Eight of these sit in each surge protector, 800,000 a year, and each takes one blade of a plug that is changed by hand. The blade is 7 wide and 0.8 thick; it comes straight down, centred 1.2 to the +y side of the contact's origin, and stops 2.3 above the copper bar on which the contact stands. The bar offers two pegs, 1.4 in diameter and 0.6 high, at x ±5.1 on the origin's line, and everything live must stay below z 8, measured from the bar's top, to be out of a finger's reach. The contact must grip with about 20 N and pass surge pulses of 40 kA.

The grip has to survive repeated plugging, so the metal must be both springy and conductive. Mill-hardened beryllium copper is both, and needs no heat treatment after forming.

I bend one 0.5 mm strip into a lyre, as wide as the blade. Its jaws stand 0.4 mm apart when free, so the 0.8 mm blade opens them 0.2 mm a side. The two jaws share the pulse through 2 × 3.5 mm². Their currents run the same way and draw the jaws together, which helps the grip.

The jaws close 5.6 mm above the bar, so the blade reaches 3.3 mm past them. Above that the tips flare as a lead-in and end at about 7.3 mm, inside the limit.

The foot runs out in a tab at each side, with a 1.5 mm hole for the peg. The tabs lie clear of the jaws, where a weld can reach them from above. Bends have a 1 mm inside radius, twice the thickness.

The model, in build123d:

```python
"""Socket contact. A lyre that grips a plug's blade; its foot runs out in two tabs, which are welded from above"""

from build123d import *

CUT = Mode.SUBTRACT
BLADE_W = 7
SOCKET_T = 0.5
SOCKET_R = 1
SOCKET_FOOT = (13.2, 2.8)
SOCKET_PATH = [(0, 7.1), (1.2, 5.6), (-4.6, SOCKET_T / 2), (3.3, SOCKET_T / 2), (1.5, 5.6), (2.5, 7.1)]
PEG_D = 1.4
PEGS_X = (-5.1, 5.1)


def bent_strip(plane, path, thickness, radius, width):
    """Strip metal bent along a centre line."""
    with BuildPart() as strip:
        with BuildSketch(plane):
            with BuildLine():
                FilletPolyline(*path, radius=radius + thickness / 2)
            trace(line_width=thickness)
        extrude(amount=width / 2, both=True)
    return strip.part


def socket_foot():
    with BuildSketch() as foot:
        RectangleRounded(*SOCKET_FOOT, 0.5)
        with Locations([(x, 0) for x in PEGS_X]):
            Circle(PEG_D / 2 + 0.05, mode=CUT)
    return foot.sketch


with BuildPart() as socket:
    add(bent_strip(Plane.YZ, SOCKET_PATH, SOCKET_T, SOCKET_R, BLADE_W))
    extrude(socket_foot(), SOCKET_T)

result = socket.part
```
